Cutting oil reaches the cutter of a gear shaper through a swivel elbow, this pipe and a nozzle tube. Taking the elbow's centre as datum, its G1/2 thread lies between 9 and 22 mm along the pipe. The nozzle is an 18 mm tube that begins at 115 mm and ends at 407 mm; the operator must be able to slide and turn it, then lock it. The flow is 22 l/min at low pressure. Someone will push the nozzle's end aside by hand, with perhaps 50 N. Forty pipes a year are wanted.

Thread, socket and lock all belong on one axis, so I turn the pipe from S235 bar and drill it from both ends.

The male G1/2 thread is 9 mm long with a 3 mm undercut behind it. A 14 mm bore passes 22 l/min at 2.4 m/s. From 105 mm outward it opens to 18.25 mm, which holds the nozzle tube over 70 mm and leaves 10 mm to push it further in.

The outer end is a hexagon, 32 mm across flats, for the spanner that screws the pipe in. It leaves 6.9 mm of wall round the socket, enough thread for the M6 set screw that locks the tube from one flat.

The weakest section is the undercut, 18.4 mm outside and 14 mm inside. A 50 N push 387 mm away makes 50 × 387/407 = 48 N/mm², which S235 stands easily.

The model, in build123d:

```python
"""Coolant pipe."""

from functools import cache
from build123d import *

LEFT, RIGHT, FRONT, BACK, DOWN, UP = (Vector(v) for v in ((-1, 0, 0), (1, 0, 0), (0, -1, 0), (0, 1, 0), (0, 0, -1), (0, 0, 1)))
ADD = Mode.ADD
CUT = Mode.SUBTRACT
CENTRE = (0, 0)
G_HALF = 20.96
PIPE_L = 165
NOZZLE_D = 18


def plane_of(axis, at):
    """The plane across an axis; its two coordinates are the other axes in the order x, y, z."""
    return {"x": Plane.YZ.offset(at), "y": Plane.XZ.offset(-at), "z": Plane.XY.offset(at)}[axis]


def pull(sketch, axis, span, mode):
    way = {"x": RIGHT, "y": BACK, "z": UP}[axis]
    extrude(plane_of(axis, min(span)) * sketch, amount=max(span) - min(span), dir=way, mode=mode)


def boss(axis, at, d, span, mode=ADD):
    """Rounds of diameter d along the axis, at one place or a list of places."""
    with BuildSketch() as s:
        with Locations(*(at if isinstance(at, list) else [at])):
            Circle(d / 2)
    pull(s.sketch, axis, span, mode)


def bore(axis, at, d, span):
    boss(axis, at, d, span, CUT)


def outline(corners):
    """A face from corners (u, v) or (u, v, radius)."""
    points = [c[:2] for c in corners]
    if sum(a[0] * b[1] - b[0] * a[1] for a, b in zip(points, points[1:] + points[:1])) < 0:
        points.reverse()
    with BuildSketch() as s:
        Polygon(*points, align=None)
        for u, v, r in (c for c in corners if len(c) > 2):
            fillet(s.vertices().sort_by_distance((u, v, 0))[0], r)
    return s.sketch


def turned(corners, mode=ADD):
    """A body of revolution about z from corners (radius, z)."""
    revolve(Plane.XZ * outline(corners), Axis.Z, mode=mode)


def stepped(start, steps, hole=0, lead=1):
    """A turned piece along z: each step is (diameter, z at its end); both ends have a lead-in."""
    rim, z = [], start
    for d, end in steps:
        rim += [(d / 2, z), (d / 2, end)]
        z = end
    if lead:
        (first, _), (last, _) = rim[0], rim[-1]
        rim = [(first - lead, start), (first, start + lead), *rim[1:-1], (last, z - lead), (last - lead, z)]
    turned([(hole / 2, start), *rim, (hole / 2, z)])


def hexagon(flats, span, mode=ADD, turn=0):
    with BuildSketch() as s:
        RegularPolygon(flats / 2, 6, major_radius=False, rotation=turn)
    pull(s.sketch, "z", span, mode)


def set_hole(d, z, span):
    """Tapped hole for a set screw on the +x side of a hub."""
    bore("x", (0, z), d, span)


@cache
def make_coolant_pipe():
    with BuildPart() as p:
        stepped(10, [(G_HALF, 19), (18.4, 22), (27, PIPE_L)])
        hexagon(32, (PIPE_L - 6, PIPE_L + 20), turn=30)
        bore("z", CENTRE, 14, (0, PIPE_L))
        bore("z", CENTRE, NOZZLE_D + 0.25, (PIPE_L - 60, PIPE_L + 20))
        set_hole(6, PIPE_L + 8, (0, 20))
    return p.part


result = make_coolant_pipe()
```
